Inside each tail-rotor grip a stack of bearings sits on a 6 mm spindle. One piece is missing from it. Counting from the inner end of the gap: at 0 mm lies a shielded ball bearing, 6 × 13 × 5 mm, whose outer ring is 10.8 mm inside and whose inner ring is 8.2 mm outside; the shield between them lies 0.3 mm back. At 7.5 mm lies the washer of a thrust bearing, 12 mm outside and 6.3 mm inside. The outer ring and the washer turn with the grip, whose bore is 13.02 mm; the spindle inside does not.

The pull of the blade and its grip, 1,000 N at 3,825 rpm, goes from the bearing's outer ring to that washer through your part. It may not touch the bearing's inner ring or the spindle. The space is greased. There are two grips on each helicopter, so 240 a year.

The ring is a strut between two faces, so what counts is where it touches. Its length is 7.5 mm with parallel ends, and its outside 12.92 mm, which slides into the grip's bore and stays centred.

The bore is the free choice. At 10.8 mm it would match the bearing's outer ring, but support only the last 0.6 mm of the thrust washer. I take 9 mm. That supports 1.3 mm of the washer all round, inside the edge break, and still clears the spindle by 1.5 mm. The bearing's shield is set back, so the ring bears on the outer ring alone.

On the washer the pull gives 1,000 / 43.7 mm² = 23 MPa, and on the bearing about 32 MPa. 7075 takes that easily and adds little mass to the rotor. It is turned and parted off from bar, with 0.2 mm edge breaks.

The model, in CadQuery:

```python
"""Tail spacer."""

import cadquery as cq

TAIL_GRIP_BEARING = (6, 13, 5)
TAIL_SHOULDER = 31
TAIL_NUT = (9, 18.5, 15)


def sleeve(bore, d, length, edge):
    return (
        cq.Workplane("XY")
        .circle(d / 2)
        .circle(bore / 2)
        .extrude(length)
        .edges("%CIRCLE")
        .chamfer(edge)
    )


TAIL_SEAT = TAIL_GRIP_BEARING[1] + 0.02


def make_tail_spacer():
    return sleeve(9, TAIL_SEAT - 0.1, TAIL_SHOULDER - TAIL_NUT[1] - TAIL_GRIP_BEARING[2], 0.2)


result = make_tail_spacer()
```
